- Job: upper half of a wheel gearbox; it holds the motor and aligns its worm. Datum: output axis, z = 0 at the gearbox's foot.
- Lower half: rim at z 10.3, inner R26.4 on the axis; 2.2 mm screws at (-22, -22), (18, 24.5), (46.5, -18.5).
- Output gear: 49.3 mm across, on the axis in the lower half; gear and shaft reach z 9.8.
- Motor: 27.7 mm can toward -x, axis y 7.5, z 25.8, face at x 11.3; 10 mm pilot; two M2.5 x 4 screws 16 mm apart in y.
- Worm: 9.8 mm across, goes in with the motor. Nose bearing 3 x 7 x 3, flange 8.1 x 0.8 starting at x 37.3.
- Worm wheel: 28 mm across, z 22.8 to 28.8, hub top 29.2, on a 4 mm pin at (28.3, -10), z 0.2 to 35.2.
- Worm thrust 28 N both ways; the motor takes the -x share.
- Room: |y| under 28.7; ceiling z 35, or 40 over the pin; toward +x, clear of a wall rounded to R6.3 about (50, 0). A battery beyond y 28.7 needs backing; a soft tube must stay inside y -28.7.
- 120,000 a year, greased.

The worm runs true only if motor face and nose bearing share one axis, so both belong to this piece. One slide forms the 10.1 mm pilot hole and the bearing's seat together; the seat is then reamed to 6.94 mm. The bearing and the 9.8 mm worm both enter through the pilot hole. The bearing's flange rests on the seat's face and takes the thrust toward +x.

The motor's wall is 1.5 mm thick, which leaves 2.5 mm of thread for its screws. Their heads are reached through two 5.5 mm holes in the far wall, before the worm wheel goes in.

A tower covers worm and wheel. A boss in its roof holds the pin in a 3.96 mm hole and leaves 0.4 mm over the wheel's hub. A trough in the plate clears the can.

Part of a ring at R26.3 drops 1.3 mm into the lower half and centres it. Two curved fences up to z 22 back the battery and hold the tube in. Glass-filled nylon keeps these thin walls stiff.

The model, in FreeCAD:

```python
"""Gear lid."""

import FreeCAD as App
import Part
from FreeCAD import Vector
from math import acos, atan2, cos, hypot, pi, radians, sin, sqrt, tan

DRAFT, RIB_DRAFT = 1, 0.6
MODULE = 1
GEAR_TEETH = 48
PINION_TEETH = 12
WORM_MODULE = 0.7
WORM_TEETH = 38
WORM_D = 8.4
PIN_ANGLE = -19.5
PIN_X, PIN_Y = (MODULE * (GEAR_TEETH + PINION_TEETH) / 2 * f(radians(PIN_ANGLE)) for f in (cos, sin))
MOTOR_X, MOTOR_Y, MOTOR_Z = 11.3, PIN_Y + (WORM_MODULE * WORM_TEETH + WORM_D) / 2, 25.8
MOTOR_D = 27.7
MOTOR_L = 37.8
MOTOR_PILOT = 10
MOTOR_SCREWS = 16
WORM_START = 4.7
WORM_NOSE = 21.3
CASE_WALL, CASE_H, CASE_R, TOWER_R, TOWER_H, TOWER_END, TOWER_SIDE = 1.6, 10.3, 28, 16.8, 33, 41.8, 20.4
CASE_SCREWS = [(-22, -22), (18, 24.5), (46.5, -18.5)]
NOSE_BEARING = (3, 7, 3)
NOSE_FLANGE_D = 8.1
NOSE_FLANGE_T = 0.8
SEAT_GRIP = 0.06
MOTOR_RELIEF, FENCE_ANGLE, FENCE_TOP = 0.65, 30, 22
PIN_D, PIN_L = 4, 35
WORM_WHEEL_W = 6
BOARD_HOLE = 2.4
SIDES = (-1, 1)
ORIGIN, UP = Vector(0, 0, 0), Vector(0, 0, 1)


def outline(z, *arcs):
    """A closed level wire of (x, y, radius, start, end) arcs, with lines across the gaps between them."""
    edges, ends = [], []
    for x, y, r, start, end in arcs:
        points = [Vector(x + r * cos(a), y + r * sin(a), z) for a in (start, (start + end) / 2, end)]
        ends.append((points[0], points[2]))
        edges.append(Part.Arc(*points).toShape())
    wire = []
    for i, edge in enumerate(edges):
        wire.append(edge)
        here, following = ends[i][1], ends[(i + 1) % len(ends)][0]
        if here.distanceToPoint(following) > 1e-6:
            wire.append(Part.LineSegment(here, following).toShape())
    return Part.Wire(wire)


def post(d, root, end, draft=DRAFT):
    """A boss or core pin that is d across at its free end."""
    length = abs(end - root)
    return Part.makeCone(d / 2 + length * tan(radians(draft)), d / 2, length, Vector(0, 0, root), Vector(0, 0, end - root))


def bore(d, mouth, floor, lead=0.3):
    """A hole with a lead-in at its mouth."""
    hole = Part.makeCylinder(d / 2, floor - mouth - lead, Vector(0, 0, mouth + lead))
    return hole.fuse(Part.makeCone(d / 2 + lead, d / 2, lead, Vector(0, 0, mouth)))


def ring(points, start, angle):
    """A part of a ring about z from its (radius, z) corners."""
    corners = [Vector(r, 0, z) for r, z in points]
    section = Part.Face(Part.makePolygon(corners + corners[:1]))
    section.rotate(ORIGIN, UP, start)
    return section.revolve(ORIGIN, UP, angle)


HALF_TURNS = (0, 180)


def tower_plan(inset, z):
    """The outline round worm and worm wheel."""
    r, corner, hollow = TOWER_R - inset, 2.6 - inset, 1.5 + inset
    left, right = MOTOR_X - 0.4 + inset, TOWER_END - inset
    low, high = PIN_Y + 1 + inset, TOWER_SIDE - inset
    reach = r + hollow

    # the hollow between the right side and the round end
    right_x = right + hollow
    right_y = PIN_Y + sqrt(reach**2 - (right_x - PIN_X) ** 2)
    right_angle = atan2(right_y - PIN_Y, right_x - PIN_X)

    # the hollow between the lower left corner and the round end
    corner_x, corner_y = left + corner, low + corner
    apart = hypot(corner_x - PIN_X, corner_y - PIN_Y)
    left_angle = atan2(corner_y - PIN_Y, corner_x - PIN_X) + acos(
        (reach**2 + apart**2 - (corner + hollow) ** 2) / (2 * reach * apart)
    )
    left_x, left_y = PIN_X + reach * cos(left_angle), PIN_Y + reach * sin(left_angle)
    corner_end = atan2(left_y - corner_y, left_x - corner_x) + 2 * pi

    return outline(
        z,
        (PIN_X, PIN_Y, r, left_angle, right_angle + 2 * pi),
        (right_x, right_y, hollow, right_angle + pi, pi),
        (right - corner, high - corner, corner, 0, pi / 2),
        (left + corner, high - corner, corner, pi / 2, pi),
        (corner_x, corner_y, corner, pi, corner_end),
        (left_x, left_y, hollow, corner_end - pi, left_angle - pi),
    )


def drafted_tower(inset, z, height, draft=DRAFT):
    """The tower's outline raised by height, narrowing as it goes."""
    end = tower_plan(inset + height * tan(radians(draft)), z + height)
    return Part.makeLoft([tower_plan(inset, z), end], True, True)


def lug(point, toward, r, z):
    """An ear of radius r at point, joined to the body that lies toward another point."""
    x, y = point
    way = atan2(toward[1] - y, toward[0] - x)
    return outline(
        z,
        (x, y, r, way + pi / 2, way + 3 * pi / 2),
        (x + 12 * cos(way), y + 12 * sin(way), r, way - pi / 2, way + pi / 2),
    )


CASE_SCREW_ROOTS = [(0, 0), (14, 10), (PIN_X, PIN_Y)]


def bearing_seat(d, mouth, floor, lead=0.3):
    """The seat for an outer ring of diameter d."""
    return bore(d - SEAT_GRIP, mouth, floor, lead)


MOTOR_PLACE = App.Placement(Vector(MOTOR_X, MOTOR_Y, MOTOR_Z), App.Rotation(Vector(0, 1, 0), 90))  # z along the shaft
NOSE_AT = WORM_START + WORM_NOSE  # the worm's bearing, from the motor's face
NOSE_SEAT, NOSE_SEAT_L = NOSE_AT + NOSE_FLANGE_T, 4
MOTOR_WALL, WORM_WHEEL_PLAY = 1.5, 0.4


def motor_side_holes(reach=MOTOR_L + 5):
    """The motor's face and the trough under its can, pilot and screw holes, and the seat of the worm's bearing, along the shaft."""
    width = 2 * (MOTOR_Z - CASE_H - CASE_WALL) - 0.4
    trough = Part.makeBox(width, 34, reach, Vector(0.2 - width / 2, -17, -reach))
    return trough.multiFuse([
        Part.makeCylinder(MOTOR_D / 2 + MOTOR_RELIEF, reach, Vector(0, 0, -reach)),
        bore(MOTOR_PILOT + 0.1, 0, MOTOR_WALL + 1),
        *[Part.makeCylinder(1.4, MOTOR_WALL + 1, Vector(0, side * MOTOR_SCREWS / 2, 0)) for side in SIDES],
        bearing_seat(NOSE_BEARING[1], NOSE_SEAT, NOSE_SEAT + NOSE_SEAT_L, 0.15),
        Part.makeCylinder(NOSE_FLANGE_D / 2 + 0.2, NOSE_SEAT),
    ])


def far_side_holes():
    """The driver reaches the motor's screws through the far wall, and their heads bear on spot faces."""
    near, far = [Part.makeCylinder(2.75, 60, Vector(0, side * MOTOR_SCREWS / 2, MOTOR_WALL)) for side in SIDES]
    return near.fuse(far)


def make_gear_lid():
    top, roof = CASE_H + CASE_WALL, TOWER_H - 1.5
    pin = Vector(PIN_X, PIN_Y, 0)

    room = drafted_tower(CASE_WALL + 0.25, CASE_H - 1.5, roof - CASE_H + 1.5, RIB_DRAFT)
    room = room.cut(post(7.4, roof, WORM_WHEEL_TOP + WORM_WHEEL_PLAY).translated(pin))
    # the boss of the worm's bearing
    x = MOTOR_X + NOSE_SEAT
    start, end = Vector(x, MOTOR_Y - 4.7, MOTOR_Z), Vector(x, MOTOR_Y + 4.7, MOTOR_Z)
    sides = Part.makePolygon([start, Vector(x, MOTOR_Y - 4.9, roof + 1), Vector(x, MOTOR_Y + 4.9, roof + 1), end])
    under = Part.Arc(end, Vector(x, MOTOR_Y, MOTOR_Z - 4.6), start).toShape()
    room = room.cut(Part.Face(Part.Wire(sides.Edges + [under])).extrude(Vector(6, 0, 0)))

    part = Part.Face(tower_plan(0, CASE_H)).extrude(Vector(0, 0, CASE_WALL))
    part = part.fuse(Part.makeCylinder(CASE_R, CASE_WALL, Vector(0, 0, CASE_H))).removeSplitter()
    # the upright edges where the tower's outline meets the gear's
    hollows = [
        e for e in part.Edges
        if abs(e.Length - CASE_WALL) < 0.001
        and e.BoundBox.ZLength > CASE_WALL - 0.01
        and abs(hypot(e.CenterOfMass.x, e.CenterOfMass.y) - CASE_R) < 0.01
    ]
    part = part.makeFillet(1.5, hollows)
    part = part.multiFuse([
        Part.Face(lug(screw, root, 2.7, CASE_H)).extrude(Vector(0, 0, CASE_WALL))
        for screw, root in zip(CASE_SCREWS, CASE_SCREW_ROOTS)
    ]).removeSplitter()
    for x, y in CASE_SCREWS:
        part = part.cut(Part.makeCylinder(BOARD_HOLE / 2, CASE_WALL + 2, Vector(x, y, CASE_H - 1)))

    tower = drafted_tower(0.1, top, TOWER_H - top, RIB_DRAFT)
    r = CASE_R - CASE_WALL - 0.1
    spigot = ring([(r - 1.1, CASE_H), (r, CASE_H), (r - 0.05, CASE_H - 1), (r - 0.3, CASE_H - 1.3), (r - 1, CASE_H - 1.3)], 70, 220)
    # one backs the battery, one holds the tube in
    fence = [(CASE_R - 1.5, top), (CASE_R - 0.1, top), (CASE_R - 0.25, FENCE_TOP - 0.5), (CASE_R - 0.75, FENCE_TOP), (CASE_R - 1.35, FENCE_TOP)]
    fences = [ring(fence, 90 - FENCE_ANGLE / 2 + turn, FENCE_ANGLE) for turn in HALF_TURNS]
    part = part.multiFuse([tower, spigot] + fences).removeSplitter()
    part = part.cut(room)

    part = part.fuse(post(7.4, TOWER_H, PIN_L + 1.4).translated(pin)).removeSplitter()
    # A light press holds the pin for assembly; in use it is shut in between this hole's floor and the surface on which the gearbox stands
    part = part.cut(bore(PIN_D - 0.04, WORM_WHEEL_TOP + WORM_WHEEL_PLAY, PIN_L + 0.2).translated(pin))
    for holes in (motor_side_holes(), far_side_holes()):
        part = part.cut(holes.transformed(MOTOR_PLACE.toMatrix()))
    return part.removeSplitter()


WORM_WHEEL_TOP = MOTOR_Z + WORM_WHEEL_W / 2 + 0.4

result = make_gear_lid()
Part.show(result)
```
